Front of a mains supply module; 100,000 a year. Millimetres: x from the centreline, y back from the face, z up.
- Lets cooling air out; no 5 mm rod in.
- Snap-in inlet: opening 27.4 x 19.8 at x 17, z 22.5; takes a 60 N push.
- Lamp holders: 4.5 holes at x -29.3 and -7.3, z 31.3.
- Tray: side faces x ±40.25, floor edge y 1. M3 at y, z: left (9, 18), (9, 30); right (32, 9.5), (62, 9.5).
- Handle ears on the same faces: y 7 to 26, up to z 13. In front of them the handle's edge stands up to z 5.
- Latch spring, 0.8 thick, inside the right side: two 2.5 rivets at y 63, z 19.3 and 30.2; catch 8 x 12 at y 10, z 29; thumb end leaves forward at z 13.5 to 25.5 and moves 4.45 inward.
- Cover: 0.8 thick, top z 40, from y 17.3, M3 screw at x 29, y 22. Its right skirt, outside at x 40.25, hangs down to z 27 from y 76 back.
- On top lies a 0.3 contact strip.
- Bay: 83 wide.

The panel has to carry a plug's push and join the earthed case, so I fold it from 1.0 DC01 steel in a progressive die, then zinc plate and powder coat it. The flanges are masked to keep bare contact.

Air leaves through hexagons 3.4 across flats, 4.4 apart. As drawn they stand corner to corner, 3.93 across, which leaves webs of only 0.47: too thin to punch in 1.0 sheet. Before the die is made, each hexagon must be turned 30° about its centre. Flat to flat, the webs are then 1.0, one sheet thickness, which a die can punch over several stations. The latch window starts at x 35; with the spring in it, 4.45 stays open.

A foot at the lower edge bears on the tray's floor, so the push does not rest on the side screws alone. The right flange runs back to y 84, past the latch spring that it carries. Two dimples 1.5 deep sink the rivet heads, which would otherwise scrape the bay. Both flanges are notched for the handle's ears.

The top lies at z 39.7, leaving 0.3 for the contact strip. A tongue steps down another 0.5 to pass under the cover, and its drawn collar takes the cover's screw.

CAD program (CadQuery, mm):

```python
"""Front panel."""

import cadquery as cq
from math import radians, sin, tan

WIDTH = 82.5
HEIGHT = 40
SHEET = 1
PANEL_R = 0.5
COVER_T = 0.8
HALF = WIDTH / 2
CASE_X = HALF - SHEET  # outside of the cover, inside of the panel's flanges
CORNER = 1.5
SKIRT_Y = 76
WALL_Y = 26.5
JOGGLE = 20
TOP_SCREW = (29, 22)
PANEL_SCREWS = [(-1, 9, 18), (-1, 9, 30), (1, 32, 9.5), (1, 62, 9.5)]  # side, y, z
CSK_D = 5.7
CSK_HOLE = 4.7
COLLAR_H = 1.1
M3 = 3
STRIP_T = 0.3
FACE_X, TOP_Z, TOP_Y = CASE_X - PANEL_R, HEIGHT - STRIP_T, 15.7
FOOT_X, FOOT_Z = 35, 1.3
SLOT, SLOT_PITCH, SLOT_YS = (10, 2), 21.4, (3.6, 13)
FLANGE_Z, FLANGE_TOP, FLANGE_Y = 5.3, 39, {-1: 14.5, 1: SKIRT_Y + 8}  # the right flange laps over wall and skirt
EAR_ROOM = (5.7, WALL_Y, 13.3)  # from y, to y, height of the flanges' notch for the handle
WINDOW_X, WINDOW_Z = 35, (13, 26.3)  # the latch leaf comes through here
FLANGE_BENDS = [(-1, FLANGE_Z, 37.5), (1, FLANGE_Z, WINDOW_Z[0]), (1, WINDOW_Z[1], 33.6)]
TONGUE_W, TONGUE_Y, JOGGLE_DROP = 9, 27, COVER_T - STRIP_T  # takes the top screw
HEX, HEX_PITCH, HEX_X, HEX_Z, HEX_COLUMNS, HEX_ROWS = 3.4, 4.4, -38, 4.8, 18, 8
VENT_X = 38.7  # the outermost hexagons are cut short, clear of the bends
LAMP_XS = (-29.3, -7.3)
LAMP_Z = 31.3
LAMP_HOLE = 4.5
LAMP_LAND = (9.2, 7.4)
INLET_X, INLET_Z, INLET_HOLE = 17, 22.5, (27.4, 19.8)
RIVET_Y, RIVET_ZS, RIVET_HOLE, DIMPLE_D, DIMPLE_H = 63, (19.3, 30.2), 2.6, 5.4, 1.5  # dimples sink the rivets' heads
CATCH_Y = 6
CATCH_Z = 29
CATCH_L = 12
CATCH_W = 8
CATCH_WINDOW = (CATCH_W + 1, CATCH_L + 1)
INLET_FLANGE = (31, 23.6)


def folded(work, points, t, r):
    """Section of a sheet, from the corners of its middle line."""
    points = [cq.Vector(*p) for p in points]
    for path in (points, points[::-1]):  # out along one face of the sheet, back along the other
        ways = [(b - a).normalized() for a, b in zip(path, path[1:])]
        lefts = [cq.Vector(-d.y, d.x) * (t / 2) for d in ways]
        start, end = path[0] + lefts[0], path[-1] + lefts[-1]
        work = work.moveTo(start.x, start.y) if path is points else work.lineTo(start.x, start.y)
        for i, corner in enumerate(path[1:-1]):
            setback = (r + t / 2) * tan(ways[i].getAngle(ways[i + 1]) / 2)
            a = corner - ways[i] * setback + lefts[i]
            b = corner + ways[i + 1] * setback + lefts[i + 1]
            work = work.lineTo(a.x, a.y).tangentArcPoint((b.x, b.y), relative=False)
        work = work.lineTo(end.x, end.y)
    return work.close()


def span(work, u0, u1, v0, v1):
    """A rectangle from its edges."""
    return work.moveTo((u0 + u1) / 2, (v0 + v1) / 2).rect(abs(u1 - u0), abs(v1 - v0))


def on_side(side, x, y, z):
    """A place on a side wall; its z axis points outward."""
    return cq.Workplane(cq.Plane(origin=(side * x, y, z), xDir=(0, 1, 0), normal=(side, 0, 0)))


def slot_places():
    return [((i - 1.5) * SLOT_PITCH, y) for y in SLOT_YS for i in range(4)]


def honeycomb():
    """The vents: hexagons, cut short round the lamps, the inlet and the latch window."""
    cells = [(HEX_X + (i + (j + 1) % 2 / 2) * HEX_PITCH, HEX_Z + j * HEX_PITCH * sin(radians(60))) for i in range(HEX_COLUMNS) for j in range(HEX_ROWS)]
    vents = (
        cq.Workplane("XZ").pushPoints(cells).polygon(6, HEX, circumscribed=True).extrude(-SHEET)
        .intersect(span(cq.Workplane("XZ"), -VENT_X, VENT_X, 0, HEIGHT).extrude(-SHEET))
        .cut(cq.Workplane("XZ").pushPoints([(x, LAMP_Z) for x in LAMP_XS]).rect(*LAMP_LAND).extrude(-SHEET))
        .cut(cq.Workplane("XZ").moveTo(INLET_X, INLET_Z).rect(INLET_FLANGE[0], INLET_HOLE[1] + 2 * SHEET).extrude(-SHEET))
        .cut(span(cq.Workplane("XZ"), INLET_X + INLET_FLANGE[0] / 2, HALF, 0, WINDOW_Z[1] + SHEET).extrude(-SHEET))
        .cut(span(cq.Workplane("XZ"), INLET_X - INLET_FLANGE[0] / 2, WINDOW_X - SHEET, LAMP_Z - HEX / 2, HEIGHT).extrude(-SHEET))
    )
    return vents.solids().filter(lambda s: min(s.BoundingBox().xlen, s.BoundingBox().zlen) > 1.2 * SHEET)


def joggle():
    """The middle line of the tongue, where it steps down under the cover."""
    z, y = TOP_Z - SHEET / 2, TOP_Y + (PANEL_R + SHEET / 2) * tan(radians(JOGGLE / 2))
    return [(TOP_Y - 1, z), (y, z), (y + JOGGLE_DROP / tan(radians(JOGGLE)), z - JOGGLE_DROP), (TONGUE_Y, z - JOGGLE_DROP)]


mid, bend = SHEET / 2, SHEET + PANEL_R

# top flange and face
panel = folded(cq.Workplane("YZ"), [(TOP_Y, TOP_Z - mid), (mid, TOP_Z - mid), (mid, FOOT_Z)], SHEET, PANEL_R).extrude(FACE_X, both=True)

# the foot stands between the handle's floor and the base's
panel = panel.union(span(cq.Workplane("XY"), -FOOT_X, FOOT_X, 0, SHEET).extrude(FOOT_Z))

tongue = folded(cq.Workplane("YZ", origin=(TOP_SCREW[0], 0, 0)), joggle(), SHEET, PANEL_R).extrude(TONGUE_W / 2, both=True)
panel = panel.union(tongue)

for side, z0, z1 in FLANGE_BENDS:
    line = [(side * (FACE_X - 1), mid), (side * (HALF - mid), mid), (side * (HALF - mid), bend + 1)]
    panel = panel.union(folded(cq.Workplane("XY", origin=(0, 0, z0)), line, SHEET, PANEL_R).extrude(z1 - z0))

for side, y in FLANGE_Y.items():
    origin = (side * (HALF - mid), 0, 0)
    flange = (
        span(cq.Workplane("YZ", origin=origin), bend, y, FLANGE_Z, FLANGE_TOP).extrude(mid, both=True)
        .cut(span(cq.Workplane("YZ", origin=origin), *EAR_ROOM[:2], 0, EAR_ROOM[2]).extrude(SHEET, both=True))
        .edges("|X and >Y").fillet(CORNER)
    )
    if side > 0:  # the catch stands through this window
        flange = flange.cut(
            cq.Workplane("YZ", origin=origin).moveTo(CATCH_Y + CATCH_W / 2, CATCH_Z).rect(*CATCH_WINDOW).extrude(SHEET, both=True)
        )
    panel = panel.union(flange)

panel = (
    panel
    .cut(honeycomb())
    .cut(span(cq.Workplane("XZ"), WINDOW_X, HALF, *WINDOW_Z).extrude(-SHEET))
    .cut(cq.Workplane("XZ").moveTo(INLET_X, INLET_Z).rect(*INLET_HOLE).extrude(-SHEET))
    .cut(cq.Workplane("XZ").pushPoints([(x, LAMP_Z) for x in LAMP_XS]).circle(LAMP_HOLE / 2).extrude(-SHEET))
    .cut(cq.Workplane("XY", origin=(0, 0, TOP_Z)).pushPoints(slot_places()).rect(*SLOT).extrude(-SHEET))
)

top = (*TOP_SCREW, HEIGHT - COVER_T)
panel = (
    panel
    .union(cq.Workplane("XY", origin=top).circle((M3 + SHEET) / 2).extrude(-(SHEET + COLLAR_H)))
    .copyWorkplane(cq.Workplane("XY", origin=top))
    .hole(M3, SHEET + COLLAR_H)
)

for s, y, z in PANEL_SCREWS:
    panel = panel.copyWorkplane(on_side(s, HALF, y, z)).cskHole(CSK_HOLE, CSK_D, 90, SHEET)


def dimple(x, z):
    """A rivet's dimple, its wide end at x."""
    return cq.Workplane(obj=cq.Solid.makeCone(
        DIMPLE_D / 2, DIMPLE_D / 2 + DIMPLE_H, DIMPLE_H, cq.Vector(x - DIMPLE_H, RIVET_Y, z), cq.Vector(1, 0, 0)
    ))


for z in RIVET_ZS:
    panel = panel.union(dimple(CASE_X, z)).cut(dimple(HALF, z))
    panel = panel.copyWorkplane(on_side(1, HALF - DIMPLE_H, RIVET_Y, z)).hole(RIVET_HOLE, SHEET)

result = panel
```
